Inside the drive of a lunar rover's wheel arm, a 10 mm bundle of wires runs along the axis, and needs a standing sleeve between it and the hollow motor shaft, which turns at up to 133 rpm. The shaft's bore is 18 mm. At the motor end the sleeve is held in a 16.1 mm hole through a 6 mm cover; from the cover's outer face it must reach 266 mm to the far face of the gearbox; just inside that face a soft felt ring with a 13 mm bore turns on it and keeps dust out. The wires twist by 110° as the arm swings, and eight drives are built a year.

What the wires need is a smooth wall that stands still. A metal tube would do, but its sawn ends could cut insulation that twists over them. I take PA6 tube, which is cheap, insulates and is only cut to length.

The hole in the cover sets 16 mm outside. That leaves 1 mm all round inside the turning shaft, and stretches the felt ring by 3 mm on the diameter, so it keeps touching as it wears. With a 1 mm wall the bore is 14 mm, and the 10 mm bundle can twist freely.

The tube is 268 mm long: flush with the cover's outer face, and 2 mm beyond the gearbox at the other end, so that no wire touches the turning edge. It is glued into the cover, and the felt steadies its far end. Nylon turns brittle in deep cold, so a cold test of the drive must include it.

The model, in CadQuery:

```python
"""Arm cable tube. z = 0 is the gearbox's face toward the motor; the cover's outer face is at z = 183, the gearbox's far face at z = -83."""

import cadquery as cq

# the arms' gearbox
depth = 48
out_z = 35

# the arms' motor
end_z = 183
tube = 16

inner = tube / 2 - 1
outer = tube / 2
start = -depth - out_z - 2
end = end_z

result = (
    cq.Workplane("XY")
    .workplane(offset=start)
    .circle(outer)
    .circle(inner)
    .extrude(end - start)
)
```
